- Socket for the power plug of a 200 V servo motor, 50,000 a year. It sits in a flat of the motor's body. Datum: that flat, and the middle of the row of blades.
- Plug: its nose needs an opening of 16.8 x 4.4 mm, 4.5 mm deep. Grooves in its ends, 0.5 mm deep, take keys 0.8 mm wide at the earth end and 1.6 mm at the other.
- Blades: six, 1 x 0.6 mm, at 2.54 mm pitch. Tips lie 1 mm below the flat, the earth tip 0.2 mm. Five bend toward a circuit board from 8.6 mm down.
- The round board's edge comes within 7 mm of the flat, under the socket's front side.
- Epoxy is moulded hot round the socket and must not reach the contacts. The body's rear face, 3.7 mm behind the row, is turned afterwards.
- Screws leave 13 mm to each side of the middle.
- Halls at 40 °C, with splashes; the plug carries the seal.

Liquid epoxy will surround this socket, so any gap beside a blade would let resin into the contacts. I mould the plastic round the six blades instead of pushing them into slots. PBT with 30% glass keeps its shape in the hot mould, and the V0 grade suits live parts at 200 V.

The recess is 16.8 x 4.4 mm and 4.75 mm deep, with 1° of draft. Its end ribs, 0.8 and 1.6 mm wide, let the plug in one way only. Turned round, its earth contact would meet a brake blade and leave the motor without earth. Below the lip at the mouth, the walls are about 1 mm thick.

The floor is 1.45 mm thick and holds the blades upright. That makes the body 6.2 mm deep and leaves 0.8 mm to the board's edge. Ridges 0.25 mm high between the blades lengthen the path along the floor. In a recess of 4.5 mm they would leave the plug's nose only 4.25 mm of the 4.5 mm depth it needs, so the recess is deeper by their height.

A lip of 20.8 x 7 mm, 1.2 mm deep, surrounds the mouth. It is set 0.2 mm forward, so it ends 3.3 mm behind the row and the turning tool misses it by 0.4 mm.

CAD program (CadQuery, mm):

```python
"""Power receptacle.

The origin lies on the motor's axis, 30 mm below the flat and in line with the middle of the row of blades;
y points out of the flat, and z to the motor's rear.
"""

import math

import cadquery as cq

SIDE = 60
AXIS_H = SIDE / 2
POWER_FACE = (20.8, 7)
POWER_RECESS = (16.8, 4.4)
POWER_DEPTH = 4.75  # leaves the plug's nose 4.5 above the ridges
POWER_H = 6.2
POWER_RIBS = (1.6, 0.8)  # unequal, so that the plug enters one way only
EARTH_X, *POWER_PINS = [2.54 * (2.5 - k) for k in range(6)]  # earth, W, V, U, and two kept for a brake
POWER_PIN_W = 1
POWER_PIN_T = 0.6
DRAFT = 1

# the flat that carries the power plug, facing into the part
TOP = cq.Plane(origin=(0, AXIS_H, 0), xDir=(1, 0, 0), normal=(0, -1, 0))


def power_block():
    face = (
        cq.Workplane(TOP)
        .center(0, -0.2)  # it ends 0.4 short of the resin's turned face
        .rect(*POWER_FACE)
        .extrude(1.2)
    )
    body = cq.Workplane(TOP).rect(POWER_RECESS[0] + 2, POWER_RECESS[1] + 2).extrude(POWER_H)
    return face.union(body)


def power_recess():
    """The drafted recess, less the ribs at its ends, which widen towards the floor."""
    recess = cq.Workplane(TOP).rect(*POWER_RECESS).extrude(POWER_DEPTH, taper=DRAFT)
    growth = 2 * POWER_DEPTH * math.tan(math.radians(DRAFT))
    for side, width in zip((-1, 1), POWER_RIBS):
        rib = (
            cq.Workplane(TOP)
            .workplane(offset=POWER_DEPTH)
            .center(side * POWER_RECESS[0] / 2, 0)
            .rect(1 + growth, width + growth)
            .extrude(-POWER_DEPTH, taper=DRAFT)
        )
        recess = recess.cut(rib)
    return recess


blades = [EARTH_X, *POWER_PINS]
slots = (
    cq.Workplane(TOP)
    .pushPoints([(x, 0) for x in blades])
    .box(POWER_PIN_W, POWER_PIN_T, 2 * POWER_H)
)
ridges = (
    cq.Workplane(TOP)
    .workplane(offset=POWER_DEPTH)
    .pushPoints([((a + b) / 2, 0) for a, b in zip(blades, POWER_PINS)])
    .box(0.5, POWER_RECESS[1], 0.5)  # ridges between the blades
)

result = power_block().cut(slots).cut(power_recess()).union(ridges)
```
